A small pedestal holds a probe above a plastic base plate, and this part is its foot. All positions run from the middle of its underside. Two M3 screws come up through the base at 40 mm either side along its length, and two 2 mm dowels at 30 mm either side must stand 4 mm down into the base. Four angle posts clasp the corners; their inner faces are 50 mm apart across and 116 mm apart lengthwise. Each post is held by an M3 screw from outside, 47.5 mm from the middle and 12.5 mm up. The pedestal and probe weigh less than 5 N. Once the posts and top are on, no spanner fits inside. We build five a year.

The posts need two upright faces 50 mm apart and the base needs a flat one, which is a channel. I use 50 x 25 x 2 mm aluminium section, sawn to 116 mm so that the posts close over its ends, and drilled in a jig.

Two millimetres would give an M3 screw only four threads, and a loose nut could not be held once the pedestal is closed. All six screw holes are therefore 4.2 mm, for self-clinching nuts pressed in from inside: two in the web and two in each flange. The 25 mm flange puts the post screws at mid-height, with over 10 mm of metal above each hole.

The two dowel holes are reamed to 2 mm in the web, 60 mm apart. They hold the dowels by a press fit, so the pedestal returns to the same place after it has been taken off.

CAD program (FreeCAD, mm):

```python
"""Bottom channel."""

import FreeCAD as App
import Part
from FreeCAD import Vector

CLINCH_HOLE = 4.2  # for a self-clinching nut M2.5 or M3
DOWEL_D = 2
LEG = 25
SECTION_T, CHANNEL_W = 2, 50
PEDESTAL_L = 120
CHANNEL_L = PEDESTAL_L - 2 * SECTION_T
BASE_SCREW_PITCH, BASE_DOWEL_PITCH = 80, 60  # under the pedestal
SIDES = (-1, 1)
BASE_THREADS = [(s * BASE_SCREW_PITCH / 2, 0) for s in SIDES]
BASE_PINS = [(s * BASE_DOWEL_PITCH / 2, 0) for s in SIDES]
FLANGE_HOLES = [(s * (PEDESTAL_L - LEG) / 2, LEG / 2) for s in SIDES]


def channel_section(width):
    outer = width / 2
    inner = outer - SECTION_T
    points = [
        (-outer, 0),
        (outer, 0),
        (outer, LEG),
        (inner, LEG),
        (inner, SECTION_T),
        (-inner, SECTION_T),
        (-inner, LEG),
        (-outer, LEG),
        (-outer, 0),
    ]
    return Part.Face(Part.makePolygon([Vector(0, y, z) for y, z in points]))


def web_hole(diameter, x, y):
    return Part.makeCylinder(diameter / 2, SECTION_T + 2, Vector(x, y, -1))


def pedestal_channel(web_holes):
    """Every hole takes a clinch nut."""
    section = channel_section(CHANNEL_W).translated(Vector(-CHANNEL_L / 2, 0, 0))
    channel = section.extrude(Vector(CHANNEL_L, 0, 0))
    holes = [
        Part.makeCylinder(CLINCH_HOLE / 2, CHANNEL_W + 2, Vector(x, -CHANNEL_W / 2 - 1, z), Vector(0, 1, 0))
        for x, z in FLANGE_HOLES
    ]
    holes += [web_hole(CLINCH_HOLE, x, y) for x, y in web_holes]
    return channel.cut(holes)


channel = pedestal_channel(BASE_THREADS)
channel = channel.cut([web_hole(DOWEL_D, x, y) for x, y in BASE_PINS])

result = channel
Part.show(result)
```
